This cover closes the front of a shop robot's base. Datum is the floor under the drive axle. It bears on two frame faces 278 mm either side, from 120 to 150 mm ahead and 137 to 237 mm high, which close in by 1.5° toward the front; M5 screws sit there 139 mm ahead, at 155 and 218 mm high. The side covers end 95 mm ahead. A hatch of 422 x 132 mm sits in its front, centred 136 mm high. Casters at 215 mm either side and 228 mm ahead sweep circles of 104 mm. A scanner 70 mm across, centred 217 mm to the left and 238 mm ahead, and the body's neck rise through the top, and the cover must come off forwards past them. The neck reaches 215 mm ahead, 210 mm to the right and, within the cover's length, 230 mm to the left; its corners have a 60 mm radius. A touch at the front must reach a switch strip, 424 mm long and 59 to 79 mm high, whose face is 296 mm ahead. Stay within 310 mm ahead, 290 mm either side and 30 to 275 mm high. The rear needs the same outline with other openings. 150 of each a year.

A deep shell over half a metre wide, 150 a year for each end, suits ABS pressure-formed in a hollow mould. One mould gives both ends their outline, and the router cuts each one's openings.

The mould opens along the travel, so flanks, top and underside all have 1.5° of draft. Upright corners have a 50 mm radius and the lower edge 25 mm, so that the sheet doesn't thin too far. The wall is 3 mm, and its inner face lies 1 mm from the switch strip, so a light press reaches it.

Formed walls vary, and get thicker near the rim. Where the frame bears, the inside is routed to 2.5 mm from the moulded face, so the outside sits true.

The top is open from scanner and neck to the rear edge, which lets the cover slide off forwards. The lower curl is cut back in 109 mm circles round the casters. Holes of 6.6 mm for M5 leave room to set the gaps.

CAD program (FreeCAD, mm):

```python
"""Front skirt. Ahead is -y, left is +x."""

import math
import FreeCAD as App
import Part
from FreeCAD import Vector

WALL, GAP = 3, 1                                # formed ABS, and the gap between covers
DRAFT = 1.5                                     # the covers leave a hollow mould
REBATE_WALL, REBATE_W, REBATE_R = 2.5, 16, 7    # a formed wall is thicker near its rim: where the frame bears, it is routed to this from the moulded face
BASE_HALF_W, BASE_Z0, BASE_Z1 = 281, 38, 272
BASE_HALF_L = 300                               # length along the travel
BASE_CORNER_R, BASE_TOP_R, BASE_BOTTOM_R = 50, 12, 25
CURL_Z = BASE_Z0 + 13                           # below this the skirt curls in to its open underside
HATCH_W, HATCH_H, HATCH_Z, HATCH_R = 422, 132, 136, 16
NECK_X0 = -209
NECK_HALF_L = 214
NECK_R = 60
BODY_HALF_W = 276
MAST_HALF_L = 95
RIM = MAST_HALF_L + GAP                         # the cover's rear edge, a gap ahead of the side covers
THICK = 3.04
PAN_Z = 118
PAN_TOP = PAN_Z + THICK
DECK_Z = 252
BULKHEAD_Y = 120
BULKHEAD_EAR = 30
BULKHEAD_EAR_H = 100
SCANNER_X = 217
SCANNER_Y = -238
SCANNER_D = 70
SCANNER_PLAY = 3
CASTER_X = 215
CASTER_Y = 228
SWIVEL_ROOM_D, SWIVEL_ROOM_H = 109, 6           # the inside of the skirt's curl is trimmed back round each caster
COVER_HOLE = {4: 5.5, 5: 6.6}                   # wide, so that the gaps between covers can be set
Z = Vector(0, 0, 1)
BOTH = (-1, 1)


def sin(degrees):
    return math.sin(math.radians(degrees))


def cos(degrees):
    return math.cos(math.radians(degrees))


def polygon(*points):
    return Part.Face(Part.makePolygon([*points, points[0]]))


def shape(*corners):
    """A face with square corners, each given as a point and a radius."""
    edges = []
    for i, (p, r) in enumerate(corners):
        q, next_r = corners[(i + 1) % len(corners)]
        u = (corners[i - 1][0] - p).normalize()
        v = (q - p).normalize()
        middle = p + (u + v) * (r * (1 - math.sqrt(0.5)))
        edges.append(Part.Arc(p + u * r, middle, p + v * r).toShape())
        edges.append(Part.LineSegment(p + v * r, q - v * next_r).toShape())
    return Part.Face(Part.Wire(edges))


def end_edges(end, rim):
    """The edges round the top or bottom face, without the rim."""
    return [e for e in end.Edges if e.CenterOfMass.y < rim - 1]


def skirt_skin(inset=0, over=0):
    y0, y1 = inset - BASE_HALF_L, over - RIM

    def lean(y):
        """How far the drafted walls lie outside their nominal place at the rim."""
        return (y + RIM) * sin(DRAFT) / cos(DRAFT) - inset / cos(DRAFT)

    w0, w1 = BASE_HALF_W + lean(y0), BASE_HALF_W + lean(y1)
    plan = polygon(Vector(-w0, y0, 0), Vector(w0, y0, 0), Vector(w1, y1, 0), Vector(-w1, y1, 0))
    ya, yb = y0 - 5, y1 + 5
    bottom = CURL_Z - BASE_BOTTOM_R
    side = polygon(
        Vector(-300, ya, bottom - lean(ya)),
        Vector(-300, yb, bottom - lean(yb)),
        Vector(-300, yb, BASE_Z1 + lean(yb)),
        Vector(-300, ya, BASE_Z1 + lean(ya)),
    )
    part = plan.extrude(Vector(0, 0, 300)).common(side.extrude(Vector(600, 0, 0))).Solids[0]

    upright = [e for e in part.Edges if e.BoundBox.ZLength > 100 and e.CenterOfMass.y < y0 + 1]
    part = part.makeFillet(BASE_CORNER_R - inset, upright)
    top = max(part.Faces, key=lambda f: f.CenterOfMass.z)
    part = part.makeFillet(BASE_TOP_R - inset, end_edges(top, y1))
    underside = min(part.Faces, key=lambda f: f.CenterOfMass.z)
    part = part.makeFillet(BASE_BOTTOM_R - inset, end_edges(underside, y1))
    return part.cut(Part.makeBox(640, 320, BASE_Z0 - over / 3, Vector(-320, -320, 0)))


def skirt_cuts():
    """The top is open from the scanner to the rim, so that the skirt slides off."""
    x0, slot = NECK_X0 - 4, SCANNER_D + SCANNER_PLAY
    x1, y0, y1 = SCANNER_X + slot / 2, -NECK_HALF_L - 4, 10 - RIM
    bay_y, bay_r = SCANNER_Y - slot / 2, slot / 2 - 1
    z = BASE_Z1 + 1
    top = shape(
        (Vector(x0, y1, z), 4),
        (Vector(x0, y0, z), NECK_R + 4),
        (Vector(x1 - slot, y0, z), 10),
        (Vector(x1 - slot, bay_y, z), bay_r),
        (Vector(x1, bay_y, z), bay_r),
        (Vector(x1, y1, z), 4),
    ).extrude(Vector(0, 0, -12))

    w, h, r = HATCH_W / 2 + GAP, HATCH_H / 2 + GAP, HATCH_R + GAP
    y = -BASE_HALF_L - 1
    hatch = shape(
        (Vector(-w, y, HATCH_Z - h), r),
        (Vector(w, y, HATCH_Z - h), r),
        (Vector(w, y, HATCH_Z + h), r),
        (Vector(-w, y, HATCH_Z + h), r),
    ).extrude(Vector(0, 6, 0))

    swivels = [Part.makeCylinder(SWIVEL_ROOM_D / 2, SWIVEL_ROOM_H, Vector(sx * CASTER_X, -CASTER_Y, BASE_Z0)) for sx in BOTH]
    return [hatch, top, *swivels]


def skirt_rebates():  # for the two frame faces
    """Routed flats inside the flanks, from the rim; the cutter lies along the flank."""
    cuts = []
    reach = BULKHEAD_Y + BULKHEAD_EAR - RIM
    middle = (PAN_TOP + DECK_Z) / 2
    half_h = (BULKHEAD_EAR_H + 4) / 2 + REBATE_R
    for sx in BOTH:
        way = Vector(sx * sin(DRAFT), cos(DRAFT), 0)
        out = Vector(sx * cos(DRAFT), -sin(DRAFT), 0)
        start = Vector(sx * BODY_HALF_W, -RIM, middle) + way * 2
        outer = (BASE_HALF_W - BODY_HALF_W) * cos(DRAFT) - REBATE_WALL
        inner = outer - REBATE_W
        outline = shape(
            (start + out * inner - Z * half_h, REBATE_R),
            (start + out * outer - Z * half_h, REBATE_R),
            (start + out * outer + Z * half_h, REBATE_R),
            (start + out * inner + Z * half_h, REBATE_R),
        )
        cuts.append(outline.extrude(way * -(reach + 4)))
    return cuts


def skirt_holes():
    """Holes through the flanks, from a little over each seat."""
    cuts = []
    for sx in BOTH:
        way = Vector(sx * sin(DRAFT), cos(DRAFT), 0)
        out = Vector(sx * cos(DRAFT), -sin(DRAFT), 0)
        for z in (155, 218):
            seat = Vector(sx * BASE_HALF_W, -RIM, z) - way * 43
            cuts.append(Part.makeCylinder(COVER_HOLE[5] / 2, 5 + 0.5, seat + out * 0.5, out * -1))
    return cuts


part = skirt_skin().cut(skirt_skin(WALL, 2))
for cutter in skirt_cuts() + skirt_rebates() + skirt_holes():
    part = part.cut(cutter)

result = part.removeSplitter()
Part.show(result)
```
